This piece ends a robot forearm: it joins a tube, 44 mm outside and 40 mm inside, to two wrist plates 54 mm high whose inner faces are 46 mm apart. Take the axis of a 30 mm motor, which crosses between the plates and shifts 3 mm for belt tension, as the origin, with x toward the wrist. The tube ends at x = -30 and has four M3 screws 9 mm from its end; each plate has M3 screws at (±16, ±22) and 5 mm dowels at (21, ±17), the motor's plate uses M3 at (±7.5, ±23) on one side, a tail cover M3 at (0, ±23) on the other, and a tube guide M3 on top at x = -14 and 4, 8 mm off the middle toward the motor's plate. Motor leads must pass from the tube to the motor's side. The wrist drive peaks at 7 N m and the static bending moment is about 4 N m, in damp air. Thirty a year are required.

The two plates must end up in line, or the wrist's bearings will bind. I therefore ream each dowel hole right through the block, and a dowel from either side shares it.

One milled piece of 6061-T6 combines block and tube spigot, which leaves no extra joint in the bending path. The spigot is 39.8 mm in diameter and 26 mm long; its 0.1 mm of room all round suits bonding as well as the four screws. A 28 mm bore lightens it and carries the leads, which go on through a 14 mm hole into a notch beside the motor.

The motor passes through a 40 x 36 mm window. That leaves 5 mm at each side along the arm, enough for the tension travel. The window's 12 mm corners keep 2.5 mm of metal round the dowels and suit a stout cutter.

The webs above and below the window are 9 mm thick and hold the M3 threads.

CAD program (CadQuery, mm):

```python
"""Wrist block. Joins the tube to the wrist plates; the motor's axis is its z axis."""

import cadquery as cq

FORE_L = 330
PITCH = {2: 0.4, 2.5: 0.45, 3: 0.5, 4: 0.7, 5: 0.8, 6: 1, 8: 1.25}
LEAD = 0.5  # lead-in chamfer
PRESS = 0.02
WRIST_BELT = 60
WRIST_LEAD_WAY = (26, 16)
WRIST_INSIDE = 23  # from the middle to a plate's inner face
TUBE_D = 44
TUBE_WALL = 2
TUBE_END = 240
TUBE_SCREW = 9
SPIGOT_D, SPIGOT_L, SPIGOT_BORE = TUBE_D - 2 * TUBE_WALL - 0.2, 26, 28
WRIST_MOTOR_X = FORE_L - WRIST_BELT
FORK_H, FORK_L, FORK_WINDOW, FORK_SCREWS, FORK_WAY = 54, 56, (40, 36), (32, 44), 14
FORK_DOWELS, FORK_DOWEL = ((21, -17), (21, 17)), (5, 12)
WRIST_SLOTS = (15, 46)
TAIL_EARS = 46
GUIDE_X = 265
GUIDE_SCREWS = ((-9, -8), (9, -8))


def tapped(spots, m, depth):
    """A blind thread, with its tap drill three pitches deeper."""
    thread = spots.circle(m / 2).extrude(-depth, combine=False)
    drill = spots.circle((m - PITCH[m]) / 2).extrude(-(depth + 3 * PITCH[m]), combine=False)
    return thread.union(drill)


def lead_way(x, way, size, height):
    """A notch beside the motor at x, through which its leads come back."""
    reach, width = size
    return (
        cq.Workplane("XY")
        .box(reach, width, height)
        .edges("|Z")
        .fillet(6)
        .translate((x + way * reach / 2, 0, 0))
    )


def tube_spigot(x):
    """Goes into the forearm tube: along -x from its shoulder at x."""
    spigot = (
        cq.Workplane("YZ", origin=(x, 0, 0))
        .circle(SPIGOT_D / 2)
        .extrude(-SPIGOT_L)
        .faces("<X")
        .chamfer(LEAD)
        .faces("<X")
        .workplane(origin=(x, 0, 0))
        .hole(SPIGOT_BORE, SPIGOT_L - 2)
    )
    for plane in ("XY", "XZ"):
        screws = cq.Workplane(plane, origin=(x - TUBE_SCREW, 0, 0)).circle(3 / 2).extrude(SPIGOT_D / 2 + 1, both=True)
        spigot = spigot.cut(screws)
    return spigot


back, w = TUBE_END - WRIST_MOTOR_X, WRIST_INSIDE
block = (
    cq.Workplane("XY")
    .box(FORK_L, FORK_H, 2 * w)
    .edges("|Z")
    .fillet(2)
    .translate((back + FORK_L / 2, 0, 0))
)
window = cq.Workplane("XY").box(*FORK_WINDOW, 2 * w).edges("|Z").fillet(12)
block = block.cut(window.union(lead_way(0, -1, WRIST_LEAD_WAY, 2 * w)))

# one hole takes a dowel of each plate, so that the two lie in line
dowels = cq.Workplane("XY").pushPoints(FORK_DOWELS).circle((FORK_DOWEL[0] - PRESS) / 2).extrude(w + 1, both=True)
block = block.cut(dowels)

block = block.union(tube_spigot(back))
# the leads
block = block.cut(cq.Workplane("YZ", origin=(back - 2, 0, 0)).circle(FORK_WAY / 2).extrude(14))

top = cq.Workplane("XY", origin=(0, 0, w))
block = block.cut(tapped(top.rarray(*FORK_SCREWS, 2, 2), 3, 8))
block = block.cut(tapped(top.rarray(*WRIST_SLOTS, 2, 2), 3, 8))

bottom = cq.Workplane("back", origin=(0, 0, -w))
block = block.cut(tapped(bottom.rarray(*FORK_SCREWS, 2, 2), 3, 8))
block = block.cut(tapped(bottom.rarray(1, TAIL_EARS, 1, 2), 3, 8))

guide = (
    cq.Workplane("XZ", origin=(GUIDE_X - WRIST_MOTOR_X, FORK_H / 2, 0))
    .pushPoints([(x, -y) for x, y in GUIDE_SCREWS])
    .circle(3 / 2)
    .extrude(FORK_H / 2)
)
block = block.cut(guide)

result = block
```
